Two of a pendant's wheels each need a bearing that a screw can clamp while the wheel stays free. The wheels are brass, 0.8 mm thick with a 3.5 mm bore, and should have 0.15 mm of end float. Each bearing stands on the front of a 0.8 mm plate, in a 3.5 mm seat; behind the plate lies a loose 0.5 mm sheet with a hole of 3.7 or 4 mm, and then the face of a nut. An M2.5 screw passes through everything and presses a 5 mm collar on the bearing's front end. Another wheel sweeps 1.9 mm above the plate. Up to 50 N may come down through the collar, and 10 N on a wheel's rim. At 200 pendants a year, that makes 400.

Clamp load must go past the wheel, so the journal is 0.95 mm long, the wheel plus its float. It is 3.45 mm in diameter, with a 2.6 mm bore for the screw.

Below it a flange 5 mm wide and 0.5 mm thick lifts the wheel off the plate. Even at the top of its float the wheel reaches 1.45 mm, which leaves 0.45 mm under the one that sweeps above.

Behind the flange a spigot of the journal's diameter locates in the plate and reaches into the loose sheet. It is 1.2 mm long, 0.1 mm short of the nut, so the flange seats on the plate before the spigot can touch.

Phosphor bronze runs well under a brass wheel. The bush is turned from bar in one chucking. The wall is 0.42 mm, and 50 N on it is about 50 / 4 mm² = 12 MPa.

The model, in OpenSCAD:

```openscad
// Low bush. Its spigot locates in the main plate and reaches into the sheet behind it.

$fn = 96;

PLATE_T = 0.8;
SECTOR_T = 0.5;
WHEEL_T = 0.8;
END_PLAY = 0.15;
M2_5_CLOSE = 2.6;
JOURNAL_D = 3.45;
SPIGOT_L = PLATE_T + SECTOR_T - 0.1;
FLANGE_D = 5;
LOW_FLANGE = 0.5;
JOURNAL_L = WHEEL_T + END_PLAY;

// Total length of the first n steps.
function height(steps, n) = n == 0 ? 0 : height(steps, n - 1) + steps[n - 1][1];

// A turned ring: the diameter and length of each step, from z up.
module sleeve(bore, steps, z = 0) {
    rotate_extrude()
        for (i = [0 : len(steps) - 1])
            translate([bore / 2, z + height(steps, i)])
                square([(steps[i][0] - bore) / 2, steps[i][1]]);
}

sleeve(M2_5_CLOSE, [[JOURNAL_D, SPIGOT_L], [FLANGE_D, LOW_FLANGE], [JOURNAL_D, JOURNAL_L]], z = -SPIGOT_L);
```
